A 40 mm square thermoelectric module gives off about 38 W, and this part must pass it to air at up to 35 °C while staying below 60 °C. Datum: the module's centre on the mounting face, with x up and y along the air stream. Two M4 clamp screws at y ±26 press the stack together with 810 N; their spring washers are 12 mm across and sit on the air side. Four 2.9 mm screws at x ±33, y ±22 hold the part to plastic bosses. A thermal cut-out is fixed on the mounting face by M3 screws at y 58 and 82. A 60 mm fan stands at y 134 and moves up to 28 m³/h. The part has to pass an opening that reaches from y −54 to 122 and 44 mm behind the face. Yearly need: 1,000.

Straight fins along the air stream are one constant section, so the sink is an aluminium extrusion, cut to 160 mm and then milled and drilled.

The base is 78 × 8 mm and spreads heat from the 40 mm module. Eight fins, 2 mm thick and 32 mm high, give about 0.09 m² with the base. At an assumed 25 W/m²K, 38 W raises the sink by about 17 K, so it stays near 52 °C; this is to be tested.

Screws decide the fin spacing. The middle gap is 14 mm, to clear the 12 mm spring washers. The others are 8 mm, enough for the heads of the mounting screws.

A milled pocket, 40.5 mm square and 1 mm deep, keeps the module in place while the stack is clamped. Its corners are relieved, because a round cutter cannot leave the sharp corners that the module needs.

The model, in build123d:

```python
"""Heat sink."""

from build123d import *

M3_CLEAR = 3.4
M4_CLEAR = 4.5
SINK_W, SINK_L, SINK_Y, SINK_BASE, SINK_FIN_H, SINK_FINS, FIN_T = 78, 160, 38, 8, 32, (8, 18, 28, 38), 2
PELTIER = 40
POCKET, POCKET_DEEP, POCKET_R, POCKET_CORNER = PELTIER + 0.5, 1, 3, 18.5  # the module's milled seat, relieved at its corners
CLAMP_Y = 26
CLAMPS = [(0, -CLAMP_Y), (0, CLAMP_Y)]
MOUNTS = [(x, y) for x in (-33, 33) for y in (-22, 22)]
CUTOUT_Y, CUTOUT_PITCH = 70, 24
CUTOUT_SCREWS = [(0, CUTOUT_Y + s * CUTOUT_PITCH / 2) for s in (-1, 1)]
DOWN = (Align.CENTER, Align.CENTER, Align.MAX)


def finned(width, length, base, fins, height):
    """An extruded sink, its flat face on z = 0 and its fins along y, alike on both sides of its middle."""
    with BuildPart() as sink:
        with BuildSketch(Plane.XZ):
            Rectangle(width, base, align=(Align.CENTER, Align.MIN))
            with Locations(*[(s * x, 0) for s in (-1, 1) for x in fins]):
                Rectangle(FIN_T, base + height, align=(Align.CENTER, Align.MIN))
            fillet(vertices().filter_by(lambda v: v.Y > 1), 0.6)
        extrude(amount=length / 2, both=True)
    return sink.part


SINK_HOLES = ((CLAMPS, M4_CLEAR), (MOUNTS, M3_CLEAR))


def heat_sink_bar():
    return Pos(0, SINK_Y) * Rot(0, 180, 0) * finned(SINK_W, SINK_L, SINK_BASE, SINK_FINS, SINK_FIN_H)


with BuildPart() as sink:
    add(heat_sink_bar())
    with BuildSketch():
        Rectangle(POCKET, POCKET)
        with GridLocations(2 * POCKET_CORNER, 2 * POCKET_CORNER, 2, 2):
            Circle(POCKET_R)
    extrude(amount=-POCKET_DEEP, mode=Mode.SUBTRACT)
    for places, d in (*SINK_HOLES, (CUTOUT_SCREWS, 3)):
        with Locations(*places):
            Cylinder(d / 2, SINK_BASE, align=DOWN, mode=Mode.SUBTRACT)

result = sink.part
```
